A small tracked robot drives on upright glass. Each toothed belt wheel has a fixed guide on one side only. This part guides the belt on the open side and goes on after the belt.

- Wheel: acetal. Its toothed rim ends 10.3 mm from the belt's middle plane, where it is 39.9 mm across. A round spigot, 37 mm across, stands 1.2 mm further out.
- Belt: 20 mm wide; its outer face runs at 23.5 mm radius and touches the glass there. The guide must never touch the glass.
- A housing wall stands 13 mm from the middle plane. Near the glass the wheel reaches through an opening whose edges stand 11.9 mm from that plane.
- Load: when the robot crosses the pane sideways, up to 11 N pushes the belt against one guide, spread over half a turn.
- Wet, with grit; 50 rpm.
- 240,000 a year.

The belt needs a low fence that clears the glass. A flat ring does it, 44.6 mm across and 1.2 mm thick. Its edge at 22.3 mm radius covers about 2 mm of the belt's side and stays 1.2 mm off the glass.

The 37.1 mm bore drops over the spigot with 0.05 mm all round, and the ring ends flush with it, 0.4 mm short of the opening's edge. It lies on the rim's face, which leaves the belt 0.3 mm of play on each side.

I mould it in acetal, like the wheel, so that the two can be welded. A screw or clip would need room that the 1.2 mm spigot doesn't give.

A plain flat ring doesn't weld reliably: it lies flat on the ends of the rim's teeth and clears the spigot by 0.05 mm, so ultrasound finds no edge to melt. So the face toward the rim has a pointed ridge right round the bore, 0.4 mm wide at its foot and 0.35 mm high. There it ends 37.9 mm across, just inside the tips of the belt's teeth at 38 mm. The weld melts it on the ends of the rim's teeth, until the ring lies on them.

The side load is 11 N over 67 mm of arc, 0.16 N/mm. At 2.7 mm from the weld it bends the ring with 0.44 N mm per mm. The weld holds only on the ends of the rim's teeth, about half the way round, so there it is 0.88 N mm per mm, and 1.2²/6 = 0.24 mm² makes that about 4 MPa in the ring.

The weld is the weak spot. If the melt spreads no wider than the ridge's 0.4 mm foot, 0.4²/6 = 0.027 mm² makes it about 33 MPa, once a turn, which is half of what solid acetal bears in a single pull. So the first welded wheels must run long under the full 11 N before the series starts.

The part in CadQuery (millimetres):

```python
"""Wheel flange."""

import cadquery as cq

BELT_W = 20
AXLE_Z = 23.5
WHEEL_EDGE = BELT_W / 2 + 0.3
FLANGE_R = AXLE_Z - 1.2
FLANGE_T, SPIGOT_D = 1.2, 37
RIDGE_W, RIDGE_H = 0.4, 0.35  # as moulded; it melts in the ultrasonic weld

bore = (SPIGOT_D + 0.1) / 2

# welded on each wheel, so that the belt is guided on both sides
flange = (
    cq.Workplane("XZ")
    .polyline([
        (bore, WHEEL_EDGE),
        (bore + RIDGE_W / 2, WHEEL_EDGE - RIDGE_H),  # ridge toward the rim's teeth
        (bore + RIDGE_W, WHEEL_EDGE),
        (FLANGE_R, WHEEL_EDGE),
        (FLANGE_R, WHEEL_EDGE + FLANGE_T),
        (bore, WHEEL_EDGE + FLANGE_T),
    ])
    .close()
    .revolve(360, (0, 0, 0), (0, 1, 0))
)

result = flange
```
